This single-use spin column vessel holds 500 µl or more above a filter disc, 4 mm across and 1 mm thick, and hangs in a tube with an 8.8 to 9.2 mm mouth and 13 mm rim, reaching at most 24 mm below that rim and 8 mm above. A ring, 4.3 mm outside, 2.9 mm inside, 2.25 mm high and chamfered 0.2 mm, must pinch its edge. Measured down from the vessel's top face, the lid's plug is 9.12 mm across at 0.7 mm and 9.09 mm at 2.2 mm, then narrows to 8.6 mm at 2.7 mm; the lid's bending strip, 4 mm wide and 0.3 mm thick, starts 7.8 mm from the axis with its lower face at 0.6 mm. At 10,000 × g the tube's rim carries 120 N, the disc 25 N; liquid pressure is 1.8 MPa. It meets water, buffers and ethanol; 2,000,000 a year.

The lid's strip has to bend, so vessel and lid are one shot of injection-moulded medical polypropylene. The part carries a 0.5 mm leaf that thins to the strip's 0.3 mm.

The mouth narrows from 9.4 to 9.0 mm over 0.7 mm, which guides the plug into 0.12 mm of grip. An 8.6 mm barrel enters the tightest tube, and a shoulder 10.36 mm across takes the 120 N. Two grooves beneath it let the tube's air out.

A funnel leads to the neck. Its 4.2 mm bore grips the ring and ends in a 45° step that meets the ring's chamfer. That stops the ring 0.75 mm above the seat, so the disc's edge is squeezed by 0.25 mm. A ledge and six ribs carry the disc over a conical floor, leaving 6.6 mm² open to a 1 mm drain. The inside opens upward from the drain for one core; the outlet's bore takes a second pin.

CAD program (CadQuery, mm):

```python
"""Body. Heights run up from the outlet's tip; the top face, from which the lid is measured down, is at RIM_Z."""

import math
import cadquery as cq

WALL, SMALL_R, EDGE_R, BLEND_R = 0.65, 0.1, 0.2, 0.5
DRAFT = math.tan(math.radians(0.6))
TIP_D, OUTLET_D, OUTLET_Z = 4.2, 4.4, 2.9
NECK_LOW_D, NECK_D, NECK_Z = 5.4, 5.5, 3.3
FUNNEL_Z, BARREL_Z = 6.4, 7.9
BARREL_LOW_D, BARREL_D = 8.2, 8.6
SHOULDER_Z = 21.5  # lands on the rim of the 1.5 ml tube
VENT_W, VENT_H = 0.8, 0.25  # two grooves under the shoulder let the tube's air out
COLLAR_D, RIM_Z = 10.5, 28.1
MOUTH_D, BORE_D, LEAD_H = 9.4, 9.0, 0.7  # lead-in, then the smooth sealing bore
STEP_LOW_Z, STEP_Z = 22.1, 22.9  # cone that drains the collar into the barrel
CONE_Z, THROAT_Z = 8.1, 6.6
GRIP_D = 4.2  # smooth bore for the ring, which stops on a 45 degree step at its foot
SEAT_D, SEAT_Z = 3.9, 3.6  # the disc's pocket, with a flat ledge under the ring
SUMP_D, SUMP_Z, DRAIN_D = 3.3, 3.0, 1.0  # conical floor and its drain
RIBS, RIB_W, RIB_END_D, RIB_DRAFT = 6, 0.3, 1.1, 2  # radial ribs carry the disc clear of that floor
FLOOR_Z = 2.4  # the floor's underside
OUTLET_BORE, TIP_BORE = 2.5, 2.7
HINGE_X = 7.8
FOLD_R = 0.6
HINGE_W, LEAF_T, WEB_T, RAMP = 4.0, 0.5, 0.3, 0.6
DISC_T = 1.0
PINCH = 0.25
RING_Z = SEAT_Z + DISC_T - PINCH


def profile(*corners):
    """A closed outline; a corner is (x, y), or (x, y, radius) where it is rounded."""
    points = [corner[:2] for corner in corners]
    sketch = cq.Sketch().polygon(points + points[:1])
    for x, y, radius in (corner for corner in corners if len(corner) == 3):
        sketch.reset().vertices(cq.selectors.NearestToPointSelector((x, y, 0))).fillet(radius)
    return sketch.reset()


def reservoir():
    """The room from the mouth down to the drain."""
    bore_z = RIM_Z - LEAD_H
    stop_z = RING_Z + (GRIP_D - SEAT_D) / 2
    room = (
        cq.Workplane("XZ")
        .placeSketch(profile(
            (0, FLOOR_Z), (DRAIN_D / 2 - DRAFT * (SUMP_Z - FLOOR_Z), FLOOR_Z), (DRAIN_D / 2, SUMP_Z), (SUMP_D / 2, SEAT_Z),  # drain and floor
            (SEAT_D / 2 - DRAFT * (RING_Z - SEAT_Z), SEAT_Z), (SEAT_D / 2, RING_Z),  # ledge and pocket
            (GRIP_D / 2, stop_z), (GRIP_D / 2 + DRAFT * (THROAT_Z - stop_z), THROAT_Z),  # the ring's stop and bore
            (BARREL_LOW_D / 2 - WALL, CONE_Z, BLEND_R), (BARREL_D / 2 - WALL, STEP_LOW_Z, BLEND_R),  # funnel and barrel
            (BORE_D / 2 - DRAFT * (bore_z - STEP_Z), STEP_Z, BLEND_R), (BORE_D / 2, bore_z, BLEND_R),  # collar
            (MOUTH_D / 2, RIM_Z), (0, RIM_Z)))  # lead-in
        .revolve(360, (0, 0, 0), (0, 1, 0))
    )
    ribs = (
        cq.Workplane(cq.Plane((0, 0, SEAT_Z), (1, 0, 0), (0, 0, -1)))
        .polarArray((SEAT_D + RIB_END_D) / 4, 0, 360, RIBS)
        .slot2D((SEAT_D - RIB_END_D) / 2, RIB_W)
        .extrude(SEAT_Z - SUMP_Z, taper=-RIB_DRAFT)
    )
    return room.cut(ribs)


def hinge_leaf():
    """The leaf that thins to the lid's strip, drawn upside down with the top face at z = 0; the body turns it over."""
    return (
        cq.Workplane("XZ")
        .placeSketch(profile(
            (MOUTH_D / 2, FOLD_R - LEAF_T), (HINGE_X - RAMP, FOLD_R - LEAF_T, BLEND_R),
            (HINGE_X, FOLD_R - WEB_T), (HINGE_X, FOLD_R), (MOUTH_D / 2, FOLD_R)))
        .extrude(HINGE_W / 2, both=True)
    )


vents = (
    cq.Workplane("XY", origin=(0, 0, SHOULDER_Z))
    .rect(2 * COLLAR_D, VENT_W)
    .extrude(VENT_H, both=True)
    .cut(cq.Workplane("XY", origin=(0, 0, SHOULDER_Z)).circle(BARREL_D / 2).extrude(2 * VENT_H, both=True))
)

body = (
    cq.Workplane("XZ")
    .placeSketch(profile(
        (0, FLOOR_Z), (OUTLET_BORE / 2, FLOOR_Z, EDGE_R), (TIP_BORE / 2, 0),  # outlet's bore
        (TIP_D / 2, 0, EDGE_R), (OUTLET_D / 2, OUTLET_Z, EDGE_R),  # outlet
        (NECK_LOW_D / 2, NECK_Z, BLEND_R), (NECK_D / 2, FUNNEL_Z, BLEND_R),  # neck
        (BARREL_LOW_D / 2, BARREL_Z, BLEND_R + WALL), (BARREL_D / 2, SHOULDER_Z, SMALL_R),  # funnel and barrel
        (COLLAR_D / 2 - DRAFT * (RIM_Z - SHOULDER_Z), SHOULDER_Z, EDGE_R), (COLLAR_D / 2, RIM_Z), (0, RIM_Z)))  # collar
    .revolve(360, (0, 0, 0), (0, 1, 0))
    .cut(reservoir())
    .cut(vents)
    .union(hinge_leaf().rotate((0, 0, 0), (1, 0, 0), 180).translate((0, 0, RIM_Z)))
)

result = body
```
